This last gear of a waterproof servo turns the horn with 0.15 N m, drives the angle sensor and ends the travel at 190°. Heights are from the servo's underside: a nine-tooth nylon pinion (module 0.316, 25°, shift +0.02, ratio 29:9), 6 mm away, spans 18.95 to 22.8 mm; the sensor's 1.4 mm shaft enters from below and has a 0.25 mm flat from 20.9 to 23.2 mm; a gear below ends at 19.15 mm. The cover guides it with a boss, 4.95 mm bore and 6.55 outside, that reaches down to 21.15 mm, seals it with a 3.9 x 0.6 mm ring between 22.8 and 23.55 mm, and has stop faces 222° apart, 3.3 to 4.96 mm out, from 22.9 mm to a roof at 23.6 mm; above 24.7 mm the horn needs a 20-tooth spline, 3.9 over 3.5 mm, and a 1.7 x 4 mm tapping screw. Yearly number: 100,000.

Teeth, journal and spline in one moulding keep the horn and the sensor on the same piece. Unfilled acetal suits it: it slides well in the cover, and has no glass to wear the sealing ring.

The 29 teeth are 3.6 mm wide and see 33 N / (3.6 x 0.316 x 0.51) = 57 MPa at a stall, close to acetal's yield of about 65. A groove 1.7 mm deep lets the cover's boss reach into the wheel. The 4.87 mm hub inside it is the upper bearing, and costs no extra height.

The lug spans 32°, so stops 222° apart leave 190°. It rises to 23.5 mm, 0.1 mm under the roof.

The sensor's socket is round for its first 1.7 mm, where the shaft bends most, and flatted above. Two crush ribs on the flat take out the backlash. The socket ends 0.65 mm below the horn screw's hole, so no water passes through the shaft.

CAD program (CadQuery, mm):

```python
"""Output gear."""

from math import acos, cos, pi, radians, sin, sqrt, tan
import cadquery as cq

PINION_TEETH = (9, 12, 13, 9)
WHEEL_TEETH = (53, 48, 38, 29)
FACES = (0.8, 0.8, 1.3, 3.6)
MOTOR_CENTRES, PIN_CENTRES, PRESSURE_ANGLE = 5.04, 6, 25
MODULES = [2 * a / (p + w) for a, p, w in zip((MOTOR_CENTRES, *3 * [PIN_CENTRES]), PINION_TEETH, WHEEL_TEETH)]
SHIFTS = (0.6, 0.75, 0.35, 0.02)  # in modules: they thicken the pinion's teeth and thin the wheel's
PINION_ADDENDA, WHEEL_ADDENDA, TIP_CLEARANCE = (1.4, 1.55, 1.3, 1.05), (0.65, 0.5, 0.6, 0.8), 0.2  # in modules, from the pitch circle
BACKLASH = 0.03
WHEEL_GAPS, END_PLAY = (0.3, 0.25, 0.3, 0.25), 0.05  # under each wheel
GATES, GATE_CIRCLE_D, GATE_WELL_D, GATE_WELL_DEPTH = 3, 4, 1, 0.2  # sunk gates in each wheel's underside
WELL_Z = 15.2
WHEEL_Z = [WELL_Z + sum(WHEEL_GAPS[:k + 1]) + sum(FACES[:k]) for k in range(4)]
GEAR_TOP_Z = WHEEL_Z[3] + FACES[3]
LUG_TRACK_Z = 23.6
STOP_GAP = 0.1
LEAD_IN = 0.15
SPLINE_TEETH, SPLINE_D, SPLINE_ROOT_D = 20, 3.9, 3.5
SPLINE_Z, SHAFT_Z, SHAFT_EDGE_R = 24.7, 27.7, 0.5
JOURNAL_D, JOURNAL_PLAY = 4, 0.08
SEAL_BORE_D = 4.95
GROOVE_D, GROOVE_DEPTH = 6.75, 1.7  # the cover's seal boss dips into the wheel and carries its hub, in grease, inside the ring
LUG_ARC = 32
LUG_R = (3.4, 4.85)
HORN_HOLE_D, HORN_PILOT_D, HORN_PILOT_DEPTH = 1.9, 1.35, 3.8
POT_SHAFT_D, POT_FLAT = 1.4, 0.25  # cold drawn; stalled, with the pushrod's pull, it sees 235 MPa at most
POT_ROUND_L, POT_KEY_L = 1.7, 2.3  # in the output gear: the flat begins past the place where the shaft bends most
RIB_D, RIB_H, RIB_PITCH = 0.3, 0.04, 0.6


def level(z, x=0, y=0):
    return cq.Workplane("XY", origin=(x, y, z))


def polar(r, angle):
    return r * cos(angle), r * sin(angle)


def sector(z, radii, start, arc):
    inner, outer = radii
    a, middle, b = radians(start), radians(start + arc / 2), radians(start + arc)
    return (
        level(z)
        .moveTo(*polar(inner, a))
        .threePointArc(polar(inner, middle), polar(inner, b))
        .lineTo(*polar(outer, b))
        .threePointArc(polar(outer, middle), polar(outer, a))
        .close()
    )


def teeth(z, stage, pinion):
    """Involute teeth of a stage's pinion or wheel, with full round roots; the first tooth points along +x."""
    m, alpha = MODULES[stage], radians(PRESSURE_ANGLE)
    count, shift = (PINION_TEETH[stage], SHIFTS[stage]) if pinion else (WHEEL_TEETH[stage], -SHIFTS[stage])
    addendum, mate = (PINION_ADDENDA[stage], WHEEL_ADDENDA[stage]) if pinion else (WHEEL_ADDENDA[stage], PINION_ADDENDA[stage])
    step, base = 2 * pi / count, m * count / 2 * cos(alpha)
    tip, root = m * (count / 2 + addendum), m * (count / 2 - mate - TIP_CLEARANCE)
    at_base = (pi / 2 + 2 * shift * tan(alpha) - BACKLASH / m / 2) / count + tan(alpha) - alpha
    lean = lambda r: acos(min(base / r, 1))
    half = lambda r: at_base - tan(lean(r)) + lean(r)
    # The flank ends at the foot, where an arc that touches the root circle runs into it.
    foot = root
    for _ in range(30):
        gap = step / 2 - half(foot)
        foot += root - foot * (cos(gap) - sin(gap) * tan((pi / 2 - lean(foot) - gap) / 2))
    radii = [foot + (tip - foot) * (k / 6) ** 1.5 for k in range(7)]
    outline = level(z).moveTo(*polar(foot, -half(foot)))
    for k in range(count):
        a = k * step
        outline = (
            outline
            .spline([polar(r, a - half(r)) for r in radii[1:]], includeCurrent=True)
            .threePointArc(polar(tip, a), polar(tip, a + half(tip)))
            .spline([polar(r, a + half(r)) for r in radii[-2::-1]], includeCurrent=True)
            .threePointArc(polar(root, a + step / 2), polar(foot, a + step - half(foot)))
        )
    return outline.close()


def gate_wells(z):
    return level(z).polarArray(GATE_CIRCLE_D / 2, 0, 360, GATES).circle(GATE_WELL_D / 2)


def spline_outline(z):
    """The 20-tooth servo spline."""
    step = 2 * pi / SPLINE_TEETH
    corners = ((SPLINE_ROOT_D, -0.4), (SPLINE_D, -0.12), (SPLINE_D, 0.12), (SPLINE_ROOT_D, 0.4))
    return level(z).polyline([polar(d / 2, (k + f) * step) for k in range(SPLINE_TEETH) for d, f in corners]).close()


def keyed(z, d, flat):
    """A shaft's section with one flat, that deep, toward +x."""
    x = d / 2 - flat
    y = sqrt((d / 2) ** 2 - x ** 2)
    return level(z).moveTo(x, -y).lineTo(x, y).threePointArc((-d / 2, 0), (x, -y)).close()


wheel_z, key_z = WHEEL_Z[3], WHEEL_Z[3] + POT_ROUND_L

# Spline and journal
around_spline = (
    level(SPLINE_Z).circle(JOURNAL_D).extrude(SHAFT_Z - SPLINE_Z)
    .cut(spline_outline(SPLINE_Z).extrude(SHAFT_Z - SPLINE_Z))
)
shaft = (
    level(GEAR_TOP_Z).circle(JOURNAL_D / 2).extrude(SHAFT_Z - GEAR_TOP_Z)
    .faces(">Z").edges().fillet(SHAFT_EDGE_R)
    .cut(around_spline)
    .faces(">Z").workplane().cskHole(HORN_PILOT_D, HORN_HOLE_D, 90, depth=HORN_PILOT_DEPTH)
)

# Wheel with the stop lug, and the groove round its bearing hub
lug = sector(wheel_z, LUG_R, 180 - LUG_ARC / 2, LUG_ARC).extrude(LUG_TRACK_Z - STOP_GAP - wheel_z)
groove = level(GEAR_TOP_Z).circle(GROOVE_D / 2).circle((SEAL_BORE_D - JOURNAL_PLAY) / 2).extrude(-GROOVE_DEPTH)
gear = (
    shaft
    .union(teeth(wheel_z, 3, False).extrude(FACES[3]))
    .union(lug)
    .cut(groove)
    .cut(gate_wells(wheel_z).extrude(GATE_WELL_DEPTH))
)

# Socket for the potentiometer's shaft, round at its mouth; two crush ribs on its flat take out the backlash
ribs = (
    level(key_z, POT_SHAFT_D / 2 - POT_FLAT - RIB_H + RIB_D / 2)
    .rarray(1, RIB_PITCH, 1, 2)
    .circle(RIB_D / 2)
    .extrude(POT_KEY_L + END_PLAY)
)
r = POT_SHAFT_D / 2
mouth = (
    cq.Workplane("XZ")
    .polyline([(0, wheel_z), (r + LEAD_IN, wheel_z), (r, wheel_z + LEAD_IN), (r, key_z + END_PLAY), (0, key_z + END_PLAY + r)])
    .close()
    .revolve(360, (0, 0), (0, 1))
)
gear = (
    gear
    .cut(keyed(key_z, POT_SHAFT_D, POT_FLAT).extrude(POT_KEY_L + END_PLAY))
    .union(ribs)
    .cut(mouth)
)

result = gear
```
